- Left wall of a breaker's spring mechanism. Datum: x left from its middle, y rearward, z up. Inner face x = 25.
- Shafts and pins, diameter at (y, z): ball bearing 30 (42, 104); spring trunnion 12 (140, 27); 10 (42, 63), (78, 84), (19, 188); 8 (32, 150); 7 (59.7, 183.9); 5 (10, 172), (55, 196), (16.9, 139.9); 4 (29, 120.5); 3 (37, 180), (58, 168.9). M5 spacer screws (14, 50), (76, 54).
- Slides from the front over a mounted 16 mm shaft at (72, 160).
- A pin's 9 mm head enters at (48.6, 148.6).
- Body wall y = 90: M6 threads x = 50, z = 60, 124; earth strap M4, x = 48, z = 104. Behind it a room, z = 9.5 to 48, surrounds the trunnion.
- A button's well reaches y = 10.8 at z = 140 to 161.
- Loads: bearing 2 kN; trunnion 570 N; 8 mm pin 2 kN, from the blow of the cam shaft on a latch that turns on it.
- 4,000 yearly.

All the shafts cross one plane, so a single 3 mm plate of S235 holds them in fixed relation. It is laser-cut and bent; the seats are then reamed in one jig and plugged while the plate is zinc-plated.

The loads are light for the steel: 2000 / (30 x 3) = 22 MPa at the bearing, 570 / (12 x 3) = 16 MPa at the trunnion, and 2000 / (8 x 3) = 83 MPa at the 8 mm pin.

A tail runs back to y = 153 through the room under the poles. The closing spring's force therefore closes within the frame and does not load the body. Two feet, bent outward to x = 58, take the M6 screws; the upper one also has the strap's tapped hole.

A slot 19 mm wide, open to the rear, passes the mounted shaft. An 11 mm hole lets the link pin's head through. Between z = 100 and 163 the front edge lies back at y = 11.5, clear of the button's well.

The part in CadQuery (millimetres):

```python
"""Left frame. Here x runs to the right, so the frame lies at negative x."""

from math import acos, atan2, cos, degrees, radians, sin
import cadquery as cq
from cadquery import Vector

SIDES = (-1, 1)
BODY_FRONT = 90
JOINT = 140
FRAME_SCREWS = [(s * 50, z) for s in SIDES for z in (60, 124)]
STRAP_Z = 104
STRAP_X = 48
PIVOT = Vector(JOINT, 100)
CARRIER_SWING = 16
LUG = Vector(-26.5, 77.5)


def polar(r, angle):
    return Vector(r * cos(radians(angle)), r * sin(radians(angle)))


def heading(v):
    return degrees(atan2(v.y, v.x))


def turned(v, angle):
    return polar(v.Length, heading(v) + angle)


def knee(a, ra, b, rb, side):
    """Where a link of length ra from a meets one of length rb from b; side 1 is left of the way from a to b."""
    d = (b - a).Length
    return a + polar(ra, heading(b - a) + side * degrees(acos((ra * ra + d * d - rb * rb) / (2 * ra * d))))


SHAFT = Vector(72, 160)
SHAFT_D = 16
CRANK_R = 22
POLE_LINK = 23.3
DRIVE_R = 26
DRIVE_OPEN = 206
LUG_OPEN = PIVOT + turned(LUG, CARRIER_SWING)
CRANK_PIN = knee(SHAFT, CRANK_R, LUG_OPEN, POLE_LINK, 1)
SHAFT_SWING = heading(CRANK_PIN - SHAFT) - heading(knee(SHAFT, CRANK_R, PIVOT + LUG, POLE_LINK, 1) - SHAFT)
DRIVE_PIN = SHAFT + polar(DRIVE_R, DRIVE_OPEN)
EYE_R = 7.5
BUFFER_R = 8
BUFFER = CRANK_PIN + polar(EYE_R + BUFFER_R, heading(CRANK_PIN - SHAFT) + 90)
ANCHOR = Vector(78, 84)
FRAME_X, FRAME_T, FRAME_TOP = 25, 3, 200
FRAME_OUT = FRAME_X + FRAME_T
FRAME_FRONT = [(9, FRAME_TOP, 4), (1, 180, 6), (1, 163, 2), (11.5, 163, 1.5), (11.5, 100, 3), (6, 94, 3), (6, 13, 4)]  # set back behind the buttons
FRAME_TAIL, FRAME_FEET, FRAME_FOOT_X = (153, 13, 42), [(51, 70), (98, 132)], 58  # the tail reaches under the middle pole
CAM = Vector(42, 104)
BEARING_SEAT = 29.99
CAM_BASE = 12.5
CAM_DWELL = 32
KNEE_ROLLER = 7
MAIN_LINK, LATCH_LINK = 30, 32
LATCH_PIN = Vector(32, 150)
KNEE = knee(CAM, CAM_BASE + KNEE_ROLLER, DRIVE_PIN, MAIN_LINK, -1)
KNEE_CLOSED = knee(CAM, CAM_DWELL + KNEE_ROLLER, SHAFT + polar(DRIVE_R, DRIVE_OPEN - SHAFT_SWING), MAIN_LINK, -1)
LATCH_EYE = knee(KNEE, LATCH_LINK, KNEE_CLOSED, LATCH_LINK, 1)
RESET = 2.5
RESTING_EYE = LATCH_PIN + turned(LATCH_EYE - LATCH_PIN, -RESET)
LATCH_HUB = 8
LATCH_END = 6.2
STOP_ROD_D = 6
LATCH_FLANK = heading(RESTING_EYE - LATCH_PIN) - degrees(acos((LATCH_HUB - LATCH_END) / (LATCH_EYE - LATCH_PIN).Length))
STOP_ROD = LATCH_PIN + turned(Vector(LATCH_HUB + STOP_ROD_D / 2, 14.5), LATCH_FLANK)  # the back stop of both latches
TRIP_SHAFT = Vector(10, 172)
CLOSING_SHAFT = Vector(19, 188)
ROCKER = Vector(42, 63)
TRUNNION = Vector(140, 27)
SPACERS = [Vector(14, 50), Vector(76, 54)]
TRIP_PADDLE_PEG = Vector(37, 180)
CLOSING_HOOK = polar(19, 84)
FLAG = Vector(29, 120.5)
LATCH_SPAN = 24  # from hook to peg, for every latch spring
CLOSING_PEG = LATCH_PIN + CLOSING_HOOK + polar(LATCH_SPAN, 0)
RESET_PIVOT = Vector(55, 196)

# The reamed holes of the frame, by diameter
FRAME_HOLES = {
    BEARING_SEAT: [CAM],
    12: [TRUNNION],
    10: [ROCKER, ANCHOR, CLOSING_SHAFT],
    4: [FLAG],
    8: [LATCH_PIN],
    7: [BUFFER],
    5: [TRIP_SHAFT, RESET_PIVOT, STOP_ROD],
    3: [TRIP_PADDLE_PEG, CLOSING_PEG],
}

rear = BODY_FRONT - 2 * FRAME_T
end, low, high = FRAME_TAIL
anchor = [(rear, ANCHOR.y - 10), (rear + 3, ANCHOR.y - 7), (rear + 3, ANCHOR.y + 7), (rear, ANCHOR.y + 10)]
corners = [*FRAME_FRONT, (end, low, 6), (end, high, 6), (rear, high, 3), *anchor, (rear, FRAME_TOP, 3)]

# The side plate; a corner (y, z, r) is rounded
side = cq.Workplane("YZ", origin=(-FRAME_OUT, 0, 0))
frame = side.polyline([c[:2] for c in corners]).close().extrude(FRAME_T)
for y, z, r in (c for c in corners if len(c) == 3):
    corner = cq.selectors.NearestToPointSelector((-FRAME_X - FRAME_T / 2, y, z))
    frame = frame.edges("|X").edges(corner).fillet(r)

# The feet, bent outwards with the inside radius FRAME_T
bend = -FRAME_OUT - FRAME_T
for bottom, top in FRAME_FEET:
    foot = (
        cq.Workplane("XY", origin=(0, 0, bottom))
        .moveTo(-FRAME_X, rear - 4)
        .lineTo(-FRAME_X, rear)
        .tangentArcPoint((bend, BODY_FRONT), relative=False)
        .lineTo(-FRAME_FOOT_X, BODY_FRONT)
        .lineTo(-FRAME_FOOT_X, BODY_FRONT - FRAME_T)
        .lineTo(bend, BODY_FRONT - FRAME_T)
        .tangentArcPoint((-FRAME_OUT, rear), relative=False)
        .lineTo(-FRAME_OUT, rear - 4)
        .close()
        .extrude(top - bottom)
    )
    frame = frame.union(foot)
frame = frame.edges("|Y").edges("<X").fillet(3)

front = cq.Workplane("XZ", origin=(0, BODY_FRONT, 0))
frame = frame.cut(front.pushPoints(FRAME_SCREWS[:2]).circle(6.6 / 2).extrude(FRAME_T))
frame = frame.cut(front.pushPoints([(-STRAP_X, STRAP_Z)]).circle(4 / 2).extrude(FRAME_T))

# The shaft goes in from the rear
slot_d = SHAFT_D + 3
slot = (
    side.pushPoints([((SHAFT.x + BODY_FRONT) / 2, SHAFT.y)])
    .slot2D(BODY_FRONT - SHAFT.x + slot_d, slot_d)
    .extrude(FRAME_T)
)
frame = frame.cut(slot)

access = {11: [DRIVE_PIN]}  # the main link's pin goes in through the left frame
for d, places in {**FRAME_HOLES, 5.5: SPACERS, **access}.items():
    frame = frame.cut(side.pushPoints([(p.x, p.y) for p in places]).circle(d / 2).extrude(FRAME_T))

result = frame
```
